- One of two level arms at the top of a wheeled stand. A 12 kg medical machine lies loose across both.
- Datum: the arm's mid-length, on its centreline.
- A steel cross beam, 35 mm wide and 15 mm high, meets one side of the arm squarely at the datum and carries it alone.
- The machine's base, 280 mm wide, must fit between stop plates on the arm's two end faces.
- Each stop plate is held by two M4 screws, 22 mm apart. They enter a steel block of 30.7 × 10.7 × 10 mm, which sits inside the arm's end, 3.5 mm below the face.
- A soft pad, 29 mm wide, lies along the whole top.
- Load: half the machine, plus 300 N from a person leaning on either end.
- Indoors, knocked in vans, wiped with disinfectant.
- 400 a year.

The arm is a double cantilever, held only at its middle, and must be hollow at both ends for the screw blocks. A length of flat steel tube does all of that with one saw setting.

- **Section:** 35 × 15 × 2 mm. It has the beam's height, so the two meet flush and can be welded. The 35 mm width seats the 29 mm pad.
- **Length:** 282 mm, which leaves the 280 mm base 1 mm each side.
- **Strength:** 300 N acts 123.5 mm from the beam's edge, which is 37 N m. With the machine's share it is about 40 N m over 0.81 cm³, or 49 MPa. S235 yields at 235.
- **Ends:** sawn square and left open. The 31 × 11 mm inside takes the blocks with 0.3 mm to spare.

There are no holes, so nothing weakens the middle. S235 welds easily, and powder coat keeps off disinfectant.

CAD program (CadQuery, mm):

```python
"""Trolley arm."""

import cadquery as cq

FLAT_W, FLAT_H, FLAT_WALL, FLAT_R = 35, 15, 2, 3  # its flat tube
ARM_LENGTH = 282


def flat_tube(length):
    """The trolley's tube along x, lying flat."""
    outer = cq.Workplane("YZ").rect(FLAT_W, FLAT_H).extrude(length / 2, both=True).edges("|X").fillet(FLAT_R)
    bore = (
        cq.Workplane("YZ")
        .rect(FLAT_W - 2 * FLAT_WALL, FLAT_H - 2 * FLAT_WALL)
        .extrude(length / 2, both=True)
        .edges("|X")
        .fillet(FLAT_R - FLAT_WALL)
    )
    return outer.cut(bore)


result = flat_tube(ARM_LENGTH)
```
